A drone's tail cone is built as a unit and then joined to the fuselage. We need the frame at the cone's front end, 150 a year.

Datum, in mm: x from the centreline, z from the ground.

- It lies flat against the fuselage's last frame. Two 4 mm pins at x ±78, z 380 centre and clock the joint.
- The cone's thin polycarbonate shell is about 194 wide and 174 high inside, from z 307 to 481, and narrows toward the tail.
- A level deck, 4 thick at z 432, ends in a central tab 40 wide.
- A 6 mm motor lead bundle passes at x 20, z 385, and a 3 mm lead at x −8, z 388.
- A hard landing on the tail skid bends the joint with up to 50 N·m.
- Outdoor use, −20 to 50 °C, with damp.

50 N·m over a joint some 150 mm high is a push and pull of only 330 N. A broad glued face carries that easily, so the frame is a flat plate: 4 mm plywood, laser-cut and varnished against damp. Its whole face bonds to the fuselage frame, and its edge to the shell; both stay free of varnish, as do the pin holes, the deck's slot and the rear face where the deck's end meets it, so that the glue grips the wood.

- The outline is taken at whichever face of the plate is smaller, less 0.15 mm for glue, because the shell narrows toward the tail.
- The pins fit 4.1 mm holes. 14 mm of solid wood lies between each hole and the main opening.
- That opening, 124 × 72 mm with 26 mm corners, passes both leads with room for a connector.
- The deck's tab enters a 40.2 × 4.2 mm slot, which sets the deck's height while the glue cures.
- A second window, 80 × 22 mm, lies above the slot.

The model, in build123d:

```python
"""Cone frame. In the hull's table and functions y runs aft along the drone and z up from the ground.
The finished plate is drawn flat: its y is that height, and its z = 0 is the middle of its thickness."""

import math
from bisect import bisect
from functools import cache
from build123d import *

CUT = Mode.SUBTRACT
BOND = 0.15  # glue line between a skin and what it lies on
FRAME = 4
HULL = [(13, 0, 335, 335, 335, 2.1, 2.1), (70, 95, 280, 407, 350, 2.5, 2.3), (120, 120, 248, 434, 366, 2.9, 2.5),
        (196, 137, 218, 463, 380, 3.3, 2.7), (350, 145, 200, 494, 380, 3.5, 2.7), (540, 144, 193, 504, 380, 4.1, 2.7),
        (750, 139, 190, 502, 380, 4.1, 2.7), (930, 133, 198, 491, 380, 3.5, 2.7), (1080, 124, 228, 483, 380, 3.3, 2.7),
        (1300, 98, 306, 482, 380, 2.8, 2.4), (1480, 66, 346, 473, 402, 2.4, 2.2), (1600, 46, 371, 461, 414, 2.1, 2.1),
        (1700, 33, 385, 451, 418, 2, 2)]
TAIL_SEAM = 1300
HULL_WALL, CONE_WALL, DRAFT = 1.4, 1.1, 0.04
CONE_DOWELS = [(78, 380), (-78, 380)]
BAY = (498, 930)
BOOM_ROWS = [(y, w, low, high, (low + high) / 2, n, n) for y, w, low, high, n in (
    (45, 5, -28, -19, 2.1), (85, 32, -41, -3, 2.3), (137, 52, -44, 12, 2.5), (185, 41, -36, 20, 2.5), (225, 25, -26, 23, 2.5), (350, 27, -20, 39, 2.4),
    (435, 31.5, -17.5, 51, 2.4), (464, 37, -17, 58, 2.4), (580, 35, -18, 66, 2.6), (714, 34, -18, 68, 2.6), (835, 32, -19, 62, 2.3), (950, 29, -24, 50, 2.3), (1085, 25, -30, 25, 2.5),
    (1125, 42, -39, 20, 2.5), (1169, 52, -44, 12, 2.5), (1225, 34, -39, -4, 2.3), (1273, 5, -31, -22, 2.1))]
ROTORS = (137, 1169)
SHOULDERS = [(-104, 3, -14), (-52, 10, -9), (-27, 16, 0), (0, 22, 0.5), (32, 36, 1), (63, 42, 8), (95, 42, 34)]
TAIL_DECK_Z = 432
FRAME_Y = {"nose": 210, "front spar": 523, "rear spar": 623, "rear": 1078, "bay front": BAY[0], "bay rear": BAY[1], "joint": TAIL_SEAM - 2, "cone": TAIL_SEAM + 2, "tail": 1472}


def faired(rows, u, scale=float):
    """The row at u, on curves that pass through the given rows and never overshoot them."""
    us, u = [scale(r[0]) for r in rows], scale(u)
    k = min(max(bisect(us, u) - 1, 0), len(rows) - 2)
    rate = lambda i: [(b - a) / (us[i + 1] - us[i]) for a, b in zip(rows[i][1:], rows[i + 1][1:])]
    slope = lambda i: rate(0) if i == 0 else rate(i - 1) if i == len(rows) - 1 else [2 * p * q / (p + q) if p * q > 0 else 0 for p, q in zip(rate(i - 1), rate(i))]
    h = us[k + 1] - us[k]
    t = (u - us[k]) / h
    return [(1 + 2 * t) * (1 - t) ** 2 * a + t * (1 - t) ** 2 * h * p + t * t * (3 - 2 * t) * b + t * t * (t - 1) * h * q
            for a, b, p, q in zip(rows[k][1:], rows[k + 1][1:], slope(k), slope(k + 1))]


def spread(a, b, count):
    return [a + (b - a) * k / (count - 1) for k in range(count)]


def curve(points, closed=False):
    return Edge.make_spline([Vector(p) for p in points], periodic=closed, parameters=list(range(len(points) + closed)))


@cache
def hull_row(y):
    return faired(HULL, y, lambda v: math.sqrt(v - HULL[0][0]))


@cache
def boom_row(y):
    return faired(BOOM_ROWS, y)


@cache
def shoulder_row(y):
    return faired(SHOULDERS, min(y - ROTORS[0], ROTORS[1] - y, SHOULDERS[-1][0]))


def sunk(x, y, z):
    """For the drone's booms only, not this frame: how far a motor pod's shoulder lies under the boom's oval; it falls outward as a draft."""
    if ROTORS[0] + SHOULDERS[-1][0] < y < ROTORS[1] - SHOULDERS[-1][0]:
        return 0
    spine, level = shoulder_row(y)
    t, over = min(max((abs(x) / spine - 0.25) / 0.9, 0), 1), max(z - level + 2 * DRAFT * abs(x) + 6, 0)
    return t * t * (3 - 2 * t) * (over * over / 24 if over < 12 else over - 6)


def oval(row, y, angle, inset=0.0):
    """A point of a body's section at y, the angle counted from +x upward, inset square to the surface."""
    def at(y, angle):
        half, low, high, mid, above, below = row(y)
        c, s = math.cos(math.radians(angle)), math.sin(math.radians(angle))
        tall, n = (high - mid, above) if s > 0 else (mid - low, below)
        r = (abs(c) ** n + abs(s) ** n) ** (-1 / n)
        x, z = (half - (DRAFT * tall * r * abs(s) if row is hull_row else 0)) * r * c, mid + tall * r * s
        return x, z - (sunk(x, y, z) if row is boom_row else 0)
    x, z = at(y, angle)
    if inset:
        (x0, z0), (x1, z1), (xa, za) = at(y, angle - 0.1), at(y, angle + 0.1), at(y + 0.01, angle)
        nx, nz = (v / math.hypot(x1 - x0, z1 - z0) for v in (z1 - z0, x0 - x1))
        inset *= math.hypot(1, ((xa - x) * nx + (za - z) * nz) / 0.01)
        x, z = x - nx * inset, z - nz * inset
    return Vector(x, y, z)


def oval_outline(row, ys, inset, start=-63, end=297, count=48):
    """The outline (x, z) of a flat frame that clears a body at both of its faces."""
    mid = row(ys[0])[3]
    near = [min((oval(row, y, a, inset) for y in ys), key=lambda p: math.hypot(p.X, p.Z - mid)) for a in spread(start, end, count + 1)]
    return [(p.X, p.Z) for p in near]


def solve(f, a, b):
    for _ in range(32):
        a, b = ((a + b) / 2, b) if (f((a + b) / 2) > 0) == (f(a) > 0) else (a, (a + b) / 2)
    return a


def cornered(corners):
    """A closed outline in the XY plane through (x, y) or (x, y, corner radius)."""
    points, edges, ends = [Vector(*c[:2]) for c in corners], [], []
    for k, corner in enumerate(corners):
        p = points[k]
        back, on = (points[k - 1] - p).normalized(), (points[(k + 1) % len(points)] - p).normalized()
        radius, half = (*corner, 0)[2], math.radians(back.get_angle(on)) / 2
        ends.append((p + back * radius / math.tan(half), p + on * radius / math.tan(half)))
        if radius:
            edges.append(Edge.make_three_point_arc(ends[k][0], p + (back + on).normalized() * radius * (1 / math.sin(half) - 1), ends[k][1]))
    return Wire(edges + [Edge.make_line(ends[k - 1][1], ends[k][0]) for k in range(len(ends)) if (ends[k - 1][1] - ends[k][0]).length > 1e-6])


def oblong(x, y, radius=0):
    (x0, x1), (y0, y1) = sorted(x), sorted(y)
    return [(x0, y0, radius), (x1, y0, radius), (x1, y1, radius), (x0, y1, radius)]


def plate(outline, thick, *windows, holes=()):
    """A flat piece about the XY plane, with windows and round holes (x, y, diameter)."""
    with BuildPart() as part:
        with BuildSketch():
            add(Face(outline if isinstance(outline, Wire) else cornered(outline)))
            for corners in windows:
                add(Face(corners if isinstance(corners, Wire) else cornered(corners)), mode=CUT)
            for x, y, d in holes:
                with Locations((x, y)):
                    Circle(d / 2, mode=CUT)
        extrude(amount=thick / 2, both=True)
    return part.part


def curved(points):
    """An outline: a curve through the points, closed by a straight line unless it closes itself."""
    if math.dist(points[0], points[-1]) < 1e-6:
        return Wire([curve(points[:-1], True)])
    return Wire([curve(points), Edge.make_line(points[-1], points[0])])


def frame_outline(name, low=None, high=None, wall=HULL_WALL):
    """A frame's outline: the whole section, or what lies above `low` or below `high`."""
    ys, inset = (FRAME_Y[name] - FRAME / 2, FRAME_Y[name] + FRAME / 2), wall + BOND
    if low is None and high is None:
        return curved(oval_outline(hull_row, ys, inset))
    level = low or high
    a = solve(lambda a: oval_outline(hull_row, ys, inset, a, a, 1)[0][1] - level, -90, 90)
    return curved(oval_outline(hull_row, ys, inset, a, 180 - a, 36) if low else oval_outline(hull_row, ys, inset, -180 - a, a, 24))


result = plate(frame_outline('cone', wall=CONE_WALL), FRAME, oblong((-62, 62), (348, 420), 26), oblong((-40, 40), (442, 464), 10), oblong((-20.1, 20.1), (TAIL_DECK_Z - 2.1, TAIL_DECK_Z + 2.1)), holes=[(*at, 4.1) for at in CONE_DOWELS])
```
